Needed: the right-hand finger of a small claw, swung by a worm on its left. Datum: the pivot axis, seen from the front.

- Pivot: a fixed 5.4 mm shaft between cheeks 10 apart, with bosses of 5 mm radius; the finger slides in first, from the right.
- Worm: vertical axis 20 mm to the left; one start, right-hand, lead 4.71; 18 mm outside, 11.6 root; 30° flanks; thread 2.9 thick at 7.25 radius. A crest stands 1.5 above the pivot with the finger 40° short of shut.
- Travel: 90°. Shut, the tip meets its opposite 20 mm to the left.
- Opening stop: a notch through the 3.3 mm rear cheek, from 10° left of straight down (its radial stop face, from radius 6.1) to 68° right.
- Loads: 30 N down at the teeth, 5.5 N at a grip point 69 mm out.
- Reach at most 80 mm. Light, for smooth objects. 50 a year, indoors.

The teeth and blade are one PETG print, lying on the front face so that the beads follow the blade and the teeth. At 9.4 mm thick it has 0.3 mm of play on each side in the fork.

The teeth are module 1.5, spaced 17 to the circle and slanted 5.9° to suit the worm. Eight gaps cover the 90° of travel.

The blade is a loop of two bands, 1.5 mm thick at the tip and about 1.8 at the root, which takes about half the plastic of a solid one. An object at mid-band, 42 mm out, brings 5.5 × 69 / 42 = 9 N. Over a 58 mm span that is 9 × 58 / 8 = 65 N mm, or about 19 MPa at the thin end, against some 35 along the beads. Eighteen ridges, 0.5 mm high, help the grip.

A 3 mm lug on the rear face meets the stop. It curls round the outer side of the boss, so the finger can still slide in. The 5.7 mm bore has a groove for grease.

CAD program (build123d, mm):

```python
"""Right finger. The single thread stands half a lead higher on this side, so its teeth are half a pitch on from the left finger's."""

from math import acos, atan, cos, degrees, dist, pi, radians, sin, tan
from build123d import *

PIVOT_X = 20
WIDE = -50  # degrees that a finger opens from here, until its lug meets the stop face in the rear cheek
MODULE = 1.5
TEETH = 17
PRESSURE_ANGLE = 30
LEAD = pi * MODULE
PITCH_R = MODULE * TEETH / 2
BASE_R = PITCH_R * cos(radians(PRESSURE_ANGLE))
WORM_PITCH_R = PIVOT_X - PITCH_R
LEAD_ANGLE = degrees(atan(LEAD / (2 * pi * WORM_PITCH_R)))
TIP_R, FORM_R, ROOT_R = 13.6, 11.5, 10.2
TIP_LAND, TIP_ROUND = 0.6, 0.25
GAPS, GAPS_FROM = 8, 95  # the toothed arc begins at the blade's root, so many degrees from +x
CREST_DROP = 0.9  # on the left, a crest of the worm stands so far under the pivots
FINGER_T = 9.4
GRIP_CENTRE, GRIP_R = (-64.6, 82.4), 94.8  # the gripping face; the blade's angles are taken about this centre
BACK_CENTRE, BACK_R = (-81.8, 78.7), 115.3  # the outer face
HEEL_CENTRE, HEEL_R = (-12.5, 6.4), 22.6  # the smooth back of the hub
BAND = 1.5
BAND_SHIFT = 0.6  # the slot's arcs stand so far off centre: each band gains 0.3 toward its root, where printed PETG needs it
BLADE_FROM, BLADE_TO = -48, -10.2
TIP_INNER_R, TIP_OUTER_R, BLEND_R = 0.7, 2, 0.6
SLOT_ROOT_R, SLOT_TIP_R = 0.8, 0.55
RIDGES, RIDGE_FROM, RIDGE_TO, RIDGE_R, RIDGE_H = 18, -44.8, -11.7, 1.2, 0.5
FACE_R = 0.4  # round the edges of both faces
NOTCH_AT, NOTCH_SPAN = 260, 78  # the stop face points at the pivot; degrees from +x
NOTCH_ROOF, NOTCH_SLOPE = 4.3, 35  # so far from the pivot, and steep enough to print
LUG_R, LUG_H, LUG_PLAY, LUG_INSET, LUG_ROUND = 8.6, 3, 0.3, 0.5, 0.3
JOURNAL_D, JOURNAL_PLAY = 5.4, 0.3
GREASE_W, GREASE_DEPTH = 2, 0.4  # a groove in the finger's bore
BOSS_R = 5


def polar(radius, angle, centre=(0, 0)):
    return centre[0] + radius * cos(radians(angle)), centre[1] + radius * sin(radians(angle))


def tooth_half(radius):
    """Half the angle that an involute tooth spans at this radius."""
    involute = lambda r: tan(acos(BASE_R / r)) - acos(BASE_R / r)
    return degrees(TIP_LAND / 2 / TIP_R + involute(TIP_R) - involute(radius))


def ring_groove(radius, width, depth):
    """A groove in a bore about z, to be cut from it; its sides slope at 45 degrees, so that it prints."""
    with BuildPart() as groove:
        with BuildSketch(Plane.XZ):
            Polygon((0, -width / 2 - depth), (radius, -width / 2 - depth), (radius + depth, -width / 2),
                    (radius + depth, width / 2), (radius, width / 2 + depth), (0, width / 2 + depth), align=None)
        revolve(axis=Axis.Z)
    return groove.part


def notch(play=0):
    """The notch through the rear cheek, about the pivot."""
    roof = lambda angle: polar((NOTCH_ROOF + play) / sin(radians(NOTCH_SLOPE - angle)), angle)
    start, end = NOTCH_AT, NOTCH_AT + NOTCH_SPAN
    with BuildSketch() as section:
        Polygon(roof(start), polar(TIP_R, start), polar(TIP_R, end), roof(end), align=None)
    return section.sketch


def tooth_gap(widen=0):
    """The gap between two teeth, about +x: a round root, straight feet, flanks within 0.01 of the involute, and rounded tips."""
    half_gap = lambda r: 180 / TEETH - tooth_half(r) + degrees(widen / r)
    radii = [FORM_R + k * (TIP_R - TIP_ROUND / 2 - FORM_R) / 2 for k in range(3)]
    flank = [polar(r, half_gap(r)) for r in radii]
    slope = acos(BASE_R / FORM_R) + radians(180 / TEETH - tooth_half(FORM_R))
    root = ROOT_R - widen
    root_r = (flank[0][1] * cos(slope) - (flank[0][0] - root) * sin(slope)) / (1 - sin(slope))
    foot = (root + root_r * (1 - sin(slope)), root_r * cos(slope))
    crown = polar(TIP_R + 0.05, half_gap(TIP_R) + degrees(TIP_ROUND / TIP_R))
    clear = (TIP_R + 1, crown[1])
    with BuildSketch() as gap:
        with BuildLine():
            Line(foot, flank[0])
            involute = ThreePointArc(*flank)
            TangentArc(flank[-1], crown, tangent=involute % 1)
            Line(crown, clear)
            mirror(about=Plane.XZ)
            ThreePointArc(foot, (root, 0), (foot[0], -foot[1]))
            Line(clear, (clear[0], -clear[1]))
        make_face()
    return gap.sketch


def finger_outline():
    """Hub and looped blade of the right finger, before the teeth are cut."""
    far = 2 * GRIP_R
    slot_to = BLADE_TO - degrees(BAND / GRIP_R)
    with BuildSketch() as slot:
        Polygon(GRIP_CENTRE, polar(far, BLADE_FROM, GRIP_CENTRE), polar(far, slot_to, GRIP_CENTRE), align=None)
        with Locations(polar(BAND_SHIFT, 90 + BLADE_TO, BACK_CENTRE)):
            Circle(BACK_R - BAND, mode=Mode.INTERSECT)
        with Locations(polar(-BAND_SHIFT, 90 + BLADE_TO, GRIP_CENTRE)):
            Circle(GRIP_R + BAND, mode=Mode.SUBTRACT)
        Circle(TIP_R, mode=Mode.SUBTRACT)
        fillet(slot.vertices().sort_by(Axis.Y)[:2], SLOT_ROOT_R)
        fillet(slot.vertices().sort_by(Axis.Y)[-2:], SLOT_TIP_R)
    with BuildSketch() as hub:
        Circle(TIP_R)
        with Locations(HEEL_CENTRE):
            Circle(HEEL_R, mode=Mode.INTERSECT)
    with BuildSketch() as outline:
        Polygon(GRIP_CENTRE, polar(far, BLADE_FROM, GRIP_CENTRE), polar(far, BLADE_TO, GRIP_CENTRE), align=None)
        with Locations(BACK_CENTRE):
            Circle(BACK_R, mode=Mode.INTERSECT)
        with Locations(GRIP_CENTRE):
            Circle(GRIP_R, mode=Mode.SUBTRACT)
        outer, inner = outline.vertices().sort_by(Axis.Y)[-2:]
        fillet(outer, TIP_OUTER_R)
        fillet(outline.vertices().sort_by_distance(inner)[0], TIP_INNER_R)
        add(hub.sketch)
        with Locations(GRIP_CENTRE):
            with PolarLocations(GRIP_R + RIDGE_R - RIDGE_H, RIDGES, RIDGE_FROM, RIDGE_TO - RIDGE_FROM, endpoint=True):
                Circle(RIDGE_R)
        on_grip = outline.vertices().filter_by(lambda v: abs(dist((v.X, v.Y), GRIP_CENTRE) - GRIP_R) < 0.01)
        fillet(on_grip.sort_by(Axis.Y)[:-1], BLEND_R)
        add(slot.sketch, mode=Mode.SUBTRACT)
    return outline.sketch


def lug_outline():
    """The right finger's lug: at WIDE it lies in the notch, and touches only its stop face."""
    with BuildSketch() as lug:
        add(notch(LUG_PLAY), rotation=-WIDE)
        Circle(LUG_R, mode=Mode.INTERSECT)
        with Locations(HEEL_CENTRE):
            Circle(HEEL_R - LUG_INSET, mode=Mode.INTERSECT)
        Circle(BOSS_R + 2 * LUG_PLAY, mode=Mode.SUBTRACT)
        fillet(lug.vertices(), LUG_ROUND)
    return lug.sketch


side = 1
crest_height = LEAD / 2 - CREST_DROP

step = 360 / TEETH
in_mesh = 180 - degrees(crest_height / PITCH_R)
gaps = [GAPS_FROM + (in_mesh - GAPS_FROM) % step + k * step for k in range(GAPS)]
twist = degrees(tan(radians(LEAD_ANGLE)) / PITCH_R)  # degrees a millimetre
outline, lug = [shape if side > 0 else mirror(shape, about=Plane.YZ) for shape in (finger_outline(), lug_outline())]
groove = ring_groove((JOURNAL_D + JOURNAL_PLAY) / 2, GREASE_W, GREASE_DEPTH)
half = FINGER_T / 2
# One slanted tooth gap, eased at both faces
with BuildPart() as cutter:
    for z, widen in (-half, FACE_R / 2), (FACE_R - half, 0), (half - FACE_R, 0), (half, FACE_R / 2):
        with BuildSketch(Plane.XY.offset(z)):
            add(tooth_gap(widen), rotation=z * twist)
    loft(ruled=True)
# Blade, hub and bore, then the teeth, the grease groove and the lug
with BuildPart() as piece:
    with BuildSketch(Plane.XY.offset(-half)):
        add(outline)
        Circle((JOURNAL_D + JOURNAL_PLAY) / 2, mode=Mode.SUBTRACT)
    extrude(amount=FINGER_T, dir=(0, 0, 1))
    fillet(piece.edges().filter_by(Plane.XY), FACE_R)
    with Locations([Rotation(0, 0, 90 + side * (angle - 90)) for angle in gaps]):
        add(cutter.part, mode=Mode.SUBTRACT)
    add(groove, mode=Mode.SUBTRACT)
    with BuildSketch(Plane.XY.offset(-half - LUG_H)):
        add(lug)
    extrude(amount=LUG_H + FACE_R, dir=(0, 0, 1))

result = piece.part
```
